Each support of a balancing machine needs a carrier for two rollers, which is set in height over 50 mm and then clamped to two flat uprights. From the point midway between its two M10 clamp bolts, which are 320 mm apart, the roller axles (20 mm pilots 5 mm long, then M12 threads) lie 51.5 mm to each side and 31.6 mm up, a lift screw pushes from 32 mm below, and the uprights' outer edges, which guide the carrier, lie 202 mm to each side. The rollers, whose middles run 11 mm in front of the carrier's face on the uprights' side, bring 1770 N down and press on their axles at up to 59° from the vertical; a height scale sits at the front end on left-hand and right-hand supports alike, metal dust reaches the guides, and 80 carriers are made a year.

Both rollers must stay parallel to the rotor's axis at every height. The running face, the guiding lips and the axle seats are therefore milled from one zero, in a block of C45. The lips are 8 mm deep and run on the uprights' outer edges with 0.1 mm of play a side; their height of 72 mm limits tilting.

Strength is no issue. With the carrier resting on the screw, each roller brings 885 N down and up to 1480 N outward, and the middle, 62 mm high under a rounded dip, sees (885 x 51.5 + 1480 x 32.6) / 12,800 = 7 MPa in bending. The outward forces act 21 mm from the middle of its thickness, which adds 1480 x 21 / 4130 = 8 MPa of sideways bending, and they stretch it with 1 MPa. That makes 16 MPa, and C45 yields at about 300 MPa.

The 20 mm thickness holds a seat 6 mm deep, so that the 5 mm pilots don't bottom, and 14 mm of M12 thread. Ears of 20 mm radius surround the seats. Both ends have M3 threads for the scale, so one part serves either support.

The part in OpenSCAD (millimetres):

```openscad
// Roller bridge, which carries the two rollers.
// Its origin lies in the running face, in the middle of the lower edge: 32 below the point midway between the clamp bolts.
// x points away from the uprights, y along the bridge and z up.

$fn = 96;

AXIS_H = 605;  // the rotor's axis; this, BRIDGE_LOW and CLAMP_H are heights above the top of the machine's bed
JOURNAL_D = 25;
UPRIGHT_OUT = 202;
ROLLER_D = 100;
ROLLER_Y = 51.5;
ROLLER_BORE = 20;
AXLE_PILOT = 5;
AXLE_THREAD_D = 12;
ROLLER_H = AXIS_H - sqrt(pow((ROLLER_D + JOURNAL_D) / 2, 2) - pow(ROLLER_Y, 2));
BRIDGE_T = 20;
BRIDGE_HALF = 215;
BRIDGE_LOW = 506;
BRIDGE_H = 72;
BRIDGE_EAR_R = 20;
BRIDGE_LIP = 8;
BRIDGE_RELIEF_R = 24;  // under the journal
BRIDGE_RELIEF_H = BRIDGE_H + 14;
BRIDGE_FILLET = 8;
CLAMP_Y = 160;
CLAMP_H = 538;
CLAMP_SLOT = 10.5;
SCALE_SCREW_PITCH = 62;
SCALE_SCREW_D = 3;
PITCH = 0.5;  // M3
CORE = 2.5;
BOTH = [-1, 1];
eps = 0.01;

// Hole along +x from the face at x = 0.
module drill(d, y, z, depth) {
    translate([-eps, y, z])
        rotate([0, 90, 0])
            cylinder(d = d, h = depth + eps);
}

// Blind threads along +z, with the core hole three pitches deeper.
module tap(d, depth) {
    translate([0, 0, -eps]) {
        cylinder(d = d, h = depth + eps);
        cylinder(d = CORE, h = depth + 3 * PITCH + eps);
    }
}

module profile() {
    difference() {
        // fillets where the ears meet the top edge
        offset(r = -BRIDGE_FILLET) offset(delta = BRIDGE_FILLET) {
            translate([-BRIDGE_HALF, 0])
                square([2 * BRIDGE_HALF, BRIDGE_H]);
            for (s = BOTH)
                translate([s * ROLLER_Y, ROLLER_H - BRIDGE_LOW])
                    circle(BRIDGE_EAR_R);
        }
        translate([0, BRIDGE_RELIEF_H])
            circle(BRIDGE_RELIEF_R);
    }
}

module bridge() {
    difference() {
        union() {
            rotate([90, 0, 90])
                linear_extrude(BRIDGE_T)
                    profile();
            // lips that run on the uprights' edges
            for (s = BOTH)
                translate([-BRIDGE_LIP, s > 0 ? UPRIGHT_OUT + 0.1 : -BRIDGE_HALF, 0])
                    cube([BRIDGE_LIP + eps, BRIDGE_HALF - UPRIGHT_OUT - 0.1, BRIDGE_H]);
        }
        for (s = BOTH) {
            for (t = BOTH)
                translate([BRIDGE_T / 2, s * BRIDGE_HALF, BRIDGE_H / 2 + t * SCALE_SCREW_PITCH / 2])
                    rotate([s * 90, 0, 0])
                        tap(SCALE_SCREW_D, 6);
            drill(ROLLER_BORE, s * ROLLER_Y, ROLLER_H - BRIDGE_LOW, AXLE_PILOT + 1);
            drill(AXLE_THREAD_D, s * ROLLER_Y, ROLLER_H - BRIDGE_LOW, BRIDGE_T + eps);
            drill(CLAMP_SLOT, s * CLAMP_Y, CLAMP_H - BRIDGE_LOW, BRIDGE_T + eps);
        }
    }
}

bridge();
```
